In a flooded outer-rotor motor, this part carries the stator outside and the rotor shaft's bushes inside. The air gap is 0.5 mm, so stator and shaft must run true to each other. Datum: front face of the plastic hub that holds the part, depths toward the propeller.

- Hub: 11.2 mm bore, with a recess 18.2 mm across and 2 mm deep in its front face. One side of the recess is flat, 5.1 mm from the axis. A nose cone, open to 15 mm diameter, is screwed onto that face.
- Stator: 11 mm bore with a flat 5.1 mm from the axis, from 12 to 28 mm deep, bonded on. A 6 mm cable runs along the flat's side.
- Two plain bushes, 7 mm outside, 5 mm long, with 11 mm flanges. They bear at the front face and 31 mm deep.
- Torque 0.45 N m, thrust 32 N either way.
- Always wet. 300 a year.

The air gap sets the method. The stator's seat, the flange and the bore for both bushes are turned in one chucking, so they share one axis. Aluminium machines quickly and takes an anodised coat against the water.

The post is 31 mm long, from one bush flange to the other. Its 10.96 mm outside leaves 0.04 mm for the stator's bond. One 7 mm bore is reamed right through, so the two bushes line up. The wall is 2 mm.

A flat 5 mm from the axis runs the full length. It keys the post in the hub and the stator on the post, so the 0.45 N m doesn't rest on the adhesive alone. It leaves 1.5 mm of wall.

The flange, 18 mm across and 2 mm thick, fills the hub's recess. The nose cone overlaps its round edge by 1.5 mm and holds it down. The other end has no shoulder, so the stator slides on from there. It must go on before that end's bush is pressed in, as the bush's 11 mm flange would overlap the flat in the stator's bore by 0.4 mm.

CAD program (CadQuery, mm):

```python
"""Bearing post. Carries the stator outside and both bushes in one reamed bore. The nose cone holds its flange down in the hub.
z points to the nose cone. The hub's front face is z = 4, so a depth d in the brief lies at z = 4 - d."""

import cadquery as cq

HUB_Z = (-5, 4)
POST_D = 11
POST_END = -27
POST_FLAT = 5
POST_FLANGE = (18, 2)
BOND_PLAY = 0.04
PLAIN_BUSH = (5, 7, 5, 11, 1)  # bore, outside, length, flange, flange thickness


def post_outline():
    r, (flange, t) = (POST_D - BOND_PLAY) / 2, POST_FLANGE
    return [(r - 0.3, POST_END), (r, POST_END + 0.3), (r, HUB_Z[1] - t), (flange / 2, HUB_Z[1] - t), (flange / 2, HUB_Z[1])]


bore = PLAIN_BUSH[1] / 2
post = (
    cq.Workplane("XZ")
    .polyline([(bore, POST_END + 0.3), (bore + 0.3, POST_END), *post_outline(), (bore + 0.3, HUB_Z[1]), (bore, HUB_Z[1] - 0.3)])
    .close()
    .revolve(360, (0, 0, 0), (0, 1, 0))
)
flat = (
    cq.Workplane("XY")
    .box(POST_FLANGE[0], POST_FLANGE[0], HUB_Z[1] - POST_END, centered=(False, True, False))
    .translate((-POST_FLAT - POST_FLANGE[0], 0, POST_END))
)

result = post.cut(flat)
```
